This part holds an encoder's circuit board and lead on the back of a motor. z = 0 is the motor's rear face, on the shaft axis, with y up.

The motor offers a 47 mm recess, 3 mm deep, and M3 threads on a 60 mm circle. Those at 0 and 180° are for this part; those at 30, 150 and 270° are for the cover's screws, which pass through. The shaft is 10 mm thick here.

The code disc's face is at z = 9.8. The reader on the board is 0.9 mm high, sits 1.8 mm from the disc, and must be centred within 0.5 mm. The board is 1.6 mm thick and 47 mm across, with a 14.56 mm centre hole and screw holes on a 39 mm circle at 50, 130 and 270°. Parts under it need 3 mm.

The lead leaves upward through a gland with 7 mm of M12 × 1.5 thread, 15 mm across flats. The cover, 70 mm wide with 2 mm walls and ending at z = 21, must lift off with the lead in place. Quantity: 20,000 a year, with no adjustment on the line.

The reader's place comes first. The board's upper face must lie at 9.8 - 1.8 - 0.9 = 7.1 mm, so three bosses carry the board at 5.5 mm. That leaves 3.5 mm above the 2 mm plate for the parts underneath.

A 46.88 mm pilot locates in the motor's recess, and a 14.4 mm collar locates the board's centre hole. Both are in one moulding of glass-filled PBT, so nothing is adjusted. The collar's bore clears the 10 mm shaft.

The gland is in this part, not in the cover, so the cover comes off alone. Its wall stands on the plate's flat edge at y = 33. The wall is 3.6 mm thick, and a round boss outside adds 3.4 mm to give the gland its 7 mm of thread. The wall's sides lean inward so that the cover slides over it. A slide moulds the gland hole at 10 mm, and its draft narrows it to 9.8 mm inside. That is too small for an M12 × 1.5 tap, so a 10.5 mm drill opens the hole before it is tapped.

A low lip, 1.5 mm high, centres the cover.

The model, in build123d:

```python
"""Encoder base."""

import math
from build123d import *

EDGE = 0.3
REGISTER_D = 47
SHUT_DRAFT = 3  # where the halves of the mould meet
BOARD_T = 1.6
WALL, DRAFT = 2, 1  # mouldings
SCREW_HOLE = 3.4
SCREW_ROOM = 6.2
GLAND_D = 12
GLAND_THREAD = 7
GLAND_CORE = 10
ENCODER_D, ENCODER_L, ENCODER_FLAT, ENCODER_GLAND_Z = 70, 21, 33, 10.3
GLAND_WALL, GLAND_WALL_W, GLAND_BOSS_D, COVER_PLAY = 3.6, 23, 16.4, 0.2  # this wall stands on the base, so that the cover comes off alone
ENCODER_CIRCLE = 60
COVER_SCREWS = (30, 150, 270)
BASE_SCREWS = (0, 180)
BASE_T, BASE_LIP, BASE_PLAY, COLLAR_OD, COLLAR_ID, COLLAR_LEAD = 2, 1.5, 0.3, 14.4, 11.6, 0.6
REGISTER_PLAY = 0.12
BOARD_Z = 5.5
BOARD_CIRCLE = 39
BOARD_SCREWS = (50, 130, 270)
BOARD_PILOT = 1.8
BOARD_BOSS_D = 5
BOARD_TOP = BOARD_Z + BOARD_T


def polar(r, angle):
    return r * math.cos(math.radians(angle)), r * math.sin(math.radians(angle))


def half_section(points):
    """A half section through (radius, z), to be revolved about z."""
    with BuildSketch(Plane.XZ) as section:
        Polygon(*points, align=None)
    return section.sketch


def disc(d, z, spots=((0, 0),)):
    with BuildSketch(Plane.XY.offset(z)) as discs:
        with Locations(*spots):
            Circle(d / 2)
    return discs.sketch


def level(piece, z):
    """The largest flat face of a piece at the height z."""
    return piece.faces().filter_by(Plane.XY).filter_by_position(Axis.Z, z - 0.01, z + 0.01).sort_by(SortBy.AREA)[-1]


ENCODER_SPOTS = [polar(ENCODER_CIRCLE / 2, a) for a in COVER_SCREWS + BASE_SCREWS]


def gland_hole(d, y, z):
    with BuildSketch(Plane.XZ.offset(-y)) as hole:
        with Locations((0, z)):
            Circle(d / 2)
    return hole.sketch


BOARD_SPOTS = [polar(BOARD_CIRCLE / 2, a) for a in BOARD_SCREWS]
GLAND_SEAT = ENCODER_FLAT - GLAND_WALL + GLAND_THREAD


def gland_wall(play, y, z):
    """The outline of the base's wall, in a plane that looks along -y; z is the top of the base's plate."""
    with BuildSketch(Plane.XZ.offset(-y)) as wall:
        with Locations((0, z)):
            Trapezoid(GLAND_WALL_W + 2 * play, ENCODER_L - BASE_T - WALL - COVER_PLAY + play, 90 - 2 * SHUT_DRAFT, align=(Align.CENTER, Align.MIN))
        fillet(wall.vertices().group_by(Axis.Y)[-1], 2 * WALL + play)
    return wall.sketch


def encoder_base_moulding():
    with BuildPart() as base:
        with BuildSketch():
            Circle(ENCODER_D / 2)
            with Locations((0, ENCODER_FLAT)):
                Rectangle(ENCODER_D, ENCODER_D, align=(Align.CENTER, Align.MIN), mode=Mode.SUBTRACT)
        extrude(amount=BASE_T)
        # pilot in the motor's recess, and the lip that centres the cover
        r = (REGISTER_D - REGISTER_PLAY) / 2
        revolve(half_section([(r - BASE_LIP, 0), (r, 0), (r, EDGE - WALL), (r - EDGE, -WALL), (r - BASE_LIP + 0.1, -WALL)]), Axis.Z)
        with BuildSketch(Plane.XY.offset(BASE_T)):
            Circle((ENCODER_D - BASE_PLAY) / 2 - WALL - 0.05)
            Circle(ENCODER_D / 2 - WALL - BASE_LIP, mode=Mode.SUBTRACT)
            for angle in COVER_SCREWS + BASE_SCREWS + (90,):
                with PolarLocations(ENCODER_CIRCLE / 2, 1, angle):
                    Rectangle(ENCODER_D / 4, ENCODER_D / 2 if angle == 90 else 2 * SCREW_ROOM, mode=Mode.SUBTRACT)
        extrude(amount=BASE_LIP)
        # the collar centres the board, which lies on three bosses
        r, top = COLLAR_OD / 2, BOARD_TOP + COLLAR_LEAD
        revolve(half_section([(0, BASE_T), (r + 0.1, BASE_T), (r, BOARD_Z), (r, top - EDGE), (r - EDGE, top), (0, top)]), Axis.Z)
        extrude(disc(BOARD_BOSS_D, BASE_T, BOARD_SPOTS), amount=BOARD_Z - BASE_T, taper=DRAFT)
        fillet([edge for edge in level(base, BASE_T).edges() if edge.is_closed], WALL / 4)
        extrude(disc(COLLAR_ID, 0), amount=top, taper=DRAFT, mode=Mode.SUBTRACT)
        extrude(disc(BOARD_PILOT, 0, BOARD_SPOTS), amount=BOARD_Z, mode=Mode.SUBTRACT)
        extrude(disc(SCREW_HOLE, 0, ENCODER_SPOTS), amount=BASE_T, mode=Mode.SUBTRACT)
        # wall and boss for the gland
        with BuildPart():
            extrude(gland_wall(0, ENCODER_FLAT, BASE_T), amount=GLAND_WALL)
            split(bisect_by=Plane((0, ENCODER_FLAT - GLAND_WALL, BASE_T), z_dir=(0, *polar(1, -DRAFT))))
        extrude(gland_hole(GLAND_BOSS_D, ENCODER_FLAT, ENCODER_GLAND_Z), amount=ENCODER_FLAT - GLAND_SEAT, taper=DRAFT)
        extrude(gland_hole(GLAND_CORE, GLAND_SEAT, ENCODER_GLAND_Z), amount=GLAND_THREAD + 1, taper=DRAFT, mode=Mode.SUBTRACT)
    return base.part


with BuildPart() as base:
    add(encoder_base_moulding())
    extrude(gland_hole(GLAND_D, GLAND_SEAT, ENCODER_GLAND_Z), amount=GLAND_THREAD + 1, mode=Mode.SUBTRACT)  # M12 x 1.5

result = base.part
```
